The front of a walking robot's lower leg needs a cover over its frame, two drives and their leads. Chairs and table legs will knock it.

Datum: the knee axis at y = 0, z = 0; front is −y, and x runs across the leg.
- Frame: M3 threads, 7 deep, on both flanks: at x = ±17 for (y −26, z −48) and x = ±22 for (y −27, z −285). Round the drives the frame reaches forward to y = −52, within x = ±25.
- Drives: two drums, lying across the leg at (y −6, z −130) and (y −6, z −215). They are 80 mm in diameter out to x = ±30, and their caps of 70 mm diameter reach x = ±35.
- Thigh: two cheeks of 30 mm radius turn about the knee axis, from x = ±18 outwards.
- Ankle: its yoke, within 15 mm of the leg's middle, sweeps 31 mm about an axis at z = −350.
- A rear cover starts at y = 5.3.
- It must come off forwards with a hand tool.
- 400 a year for left and right legs, painted.

At 400 a year, a thin shell 321 mm long justifies a mould if one tool serves both legs. I make the guard symmetric about its middle, so it does. PC-ABS takes knocks and paint.

The wall is 2.5 mm thick. The shell is up to 90 mm wide and reaches 66 mm ahead of the knee axis, which clears the drums and leaves over 6 mm to the frame round them. It opens to the rear, so it leaves the mould in one straight pull, with 1.5° of draft.

The screws enter from the sides, across that pull. Bosses there would need slides in the mould. Instead, four ribs run back from the front wall and lie flat on the frame's flanks. Screw holes and 6 mm driver holes are drilled afterwards.

At the top, round cut-outs of 32 mm radius leave 2 mm round the thigh's cheeks. They start at x = ±16.5, which leaves 1.5 mm sideways. The rear edge stops at y = 5, a seam of 0.3 mm from the rear cover.

CAD program (FreeCAD, mm):

```python
"""Shin guard."""

import math
import FreeCAD as App
import Part
from FreeCAD import Vector

LEFT, RIGHT = 1, -1
WALL = 2.5
SHIN_ROWS = ((-328, -29, 29, -34, 26, 3.4), (-280, -35, 35, -52, 38, 3.8), (-215, -41, 41, -64, 46, 4.6), (-130, -43, 43, -66, 46, 4.6),
             (-70, -45, 45, -60, 40, 3.6), (-38, -44, 44, -52, 34, 3.2), (-20, -31, 31, -43, 30, 3.2), (2, -19, 19, -32, 26, 3.2))
SHIN_SEAM, DRAFT, SHUT_OFF_DRAFT = 5, 1.5, 3.5
X, Y, Z = Vector(1, 0, 0), Vector(0, 1, 0), Vector(0, 0, 1)
FAR = 2000
CLEAR = {2: 2.4, 2.5: 2.9, 3: 3.4, 4: 4.5, 5: 5.5, 6: 6.6, 8: 9}
COUNTERBORE = {2: 4.4, 2.5: 5.2, 3: 6.5, 4: 8, 5: 9.5, 6: 11}


def pad(corners, start=-FAR, end=FAR):
    """Extrudes a polygon in (y, z) along x, from one level to another."""
    points = [Vector(start, y, z) for y, z in corners]
    return Part.Face(Part.makePolygon(points + points[:1])).extrude(X * (end - start))


def hole(d, point, start, end):
    """A cylinder along x, from one level to another."""
    return Part.makeCylinder(d / 2, abs(end - start), Vector(min(start, end), *point), X)


def evened(rows, count):
    """Rows at even steps, on curves that pass through the given ones and never overshoot them."""
    steps = [math.hypot(b[0] - a[0], max(abs(v - u) for u, v in zip(a[1:5], b[1:5]))) for a, b in zip(rows, rows[1:])]
    rates = [[(v - u) / h for u, v in zip(a, b)] for a, b, h in zip(rows, rows[1:], steps)]
    slopes = [rates[0], *([2 * p * q / (p + q) if p * q > 0 else 0 for p, q in zip(a, b)] for a, b in zip(rates, rates[1:])), rates[-1]]
    out = []
    for i in range(count):
        s, k = i * sum(steps) / (count - 1), 0
        while k < len(steps) - 1 and s > steps[k]:
            s, k = s - steps[k], k + 1
        t, h = s / steps[k], steps[k]
        out.append([(1 + 2 * t) * (1 - t) ** 2 * a + t * (1 - t) ** 2 * h * p + t * t * (3 - 2 * t) * b + t * t * (t - 1) * h * q
                    for a, b, p, q in zip(rows[k], rows[k + 1], slopes[k], slopes[k + 1])])
    return out


def inset(rows, wall):
    """The rows moved inward, square to the skin."""
    out = []
    for k, row in enumerate(rows):
        a, b = rows[max(k - 1, 0)], rows[min(k + 1, len(rows) - 1)]
        flares = [sign * (b[i] - a[i]) / (b[0] - a[0]) for i, sign in zip((1, 2, 3, 4), (-1, 1, -1, 1))]
        lift = wall * max((m / math.hypot(1, m) for m in flares), key=abs) * min(1, abs(sum(flares)) / 4)
        out.append([row[0] + lift, *(v + sign * (m * lift - wall * math.hypot(1, m)) for v, m, sign in zip(row[1:5], flares, (-1, 1, -1, 1))), row[5]])
    return out


def spline(points, start, end):
    """A cubic spline through points at parameters 0, 1, 2..., with the full tangent vectors at its ends."""
    last = len(points) - 1
    poles, ratios = [points[0] + start * (1 / 3)], [0]
    for k in range(1, last):
        before = 1 / 4 if k == 1 else 1 / 6
        after = 1 / 4 if k == last - 1 else 1 / 6
        pivot = 1 - before - after - before * ratios[-1]
        poles.append((points[k] - poles[-1] * before) * (1 / pivot))
        ratios.append(after / pivot)
    poles.append(points[-1] - end * (1 / 3))
    for k in range(last - 1, 0, -1):
        poles[k] = poles[k] - poles[k + 1] * ratios[k]
    curve = Part.BSplineCurve()
    curve.buildFromPolesMultsKnots([points[0], *poles, points[-1]], [4] + [1] * (last - 1) + [4],
                                   [float(k) for k in range(last + 1)], False, 3)
    return curve.toShape()


def drafted_hoop(seam, z, x0, x1, y0, y1, fullness):
    """One section of a moulded skin: two arches that lean in from the parting."""
    lean, arches = math.tan(math.radians(DRAFT)), []
    for wide, deep in ((x1 - x0) / 2, y1 - seam), ((x0 - x1) / 2, y0 - seam):
        points, taper = [], lean * deep
        for k in range(13):
            u, v = math.cos(math.pi * k / 12), math.sin(math.pi * k / 12)
            reach = (abs(u) ** fullness + abs(v) ** fullness) ** (-1 / fullness)
            points.append(Vector((x0 + x1) / 2 + (wide - taper * v * reach) * u * reach, seam + deep * v * reach, z))
        start, end = [(Y * (deep * way) - X * taper) * (math.pi / 12) for way in (1, -1)]
        arches.append(spline(points, start, end))
    return Part.Wire(arches)


def skin(rows, seam, wall=0):
    """The solid inside a skin, or with a wall the room inside its shell."""
    sections = [drafted_hoop(seam, *row) for row in inset(evened(rows, 2 * len(rows) + 2), wall)]
    return Part.makeLoft(sections, True, False, False, 8)


POST_FLOOR = 2
RIB_DRAFT = 0.6


def lug(point, level, sign):
    """A screw's lug along the pull, which lies on the frame's face."""
    y, z = point
    x0, x1 = sorted((level + 0.15 * sign, level + (POST_FLOOR - 0.05) * sign))
    sections = []
    for depth in (0, 70):
        grow = depth * math.tan(math.radians(RIB_DRAFT))
        corners = [Vector(x0 - grow, y + 5 - depth, z - 6 - grow), Vector(x1 + grow, y + 5 - depth, z - 6 - grow),
                   Vector(x1 + grow, y + 5 - depth, z + 6 + grow), Vector(x0 - grow, y + 5 - depth, z + 6 + grow)]
        sections.append(Part.makePolygon(corners + corners[:1]))
    return Part.makeLoft(sections, True, True)


def relief(level, depth, seam):
    """The wedge on the core that leans a half shell's edge, so that the steel shuts beside it at an angle."""
    lean, top = depth * math.tan(math.radians(SHUT_OFF_DRAFT)), seam - depth
    return pad([(seam, level), (top, level - lean), (top, level - (lean + 5)), (seam, level - (2 * lean + 5))])


CHEEK_R = 30
SHIN_HEAD = 17
SHIN_FORK = (13, 22)
SHIN_POSTS = [((y, z), side * x, side) for y, z, x in ((-26, -48, SHIN_HEAD), (-27, -285, SHIN_FORK[1])) for side in (-1, 1)]
SHIN_GUARD_SIDE = ((SHIN_SEAM, -322), (SHIN_SEAM, -36), (-14, -33), (-26, -19), (-26, -2), (-90, -2), (-90, -324))


def shin_guard_moulding():
    part = skin(SHIN_ROWS, SHIN_SEAM).common(pad(SHIN_GUARD_SIDE))
    room = skin(SHIN_ROWS, SHIN_SEAM, WALL)
    for point, level, sign in SHIN_POSTS:
        room = room.cut(lug(point, level, sign))
    part = part.cut(room)
    part = part.cut(relief(-321.5, 12, SHIN_SEAM))
    for sign in (LEFT, RIGHT):
        part = part.cut(hole(2 * CHEEK_R + 4, (0, 0), sign * 16.5, sign * FAR))
    return part


result = shin_guard_moulding()
for point, level, sign in SHIN_POSTS:
    result = result.cut(hole(CLEAR[3], point, level - sign, sign * FAR))
    result = result.cut(hole(COUNTERBORE[3] - 0.5, point, level + (POST_FLOOR + 0.2) * sign, sign * FAR))

Part.show(result)
```
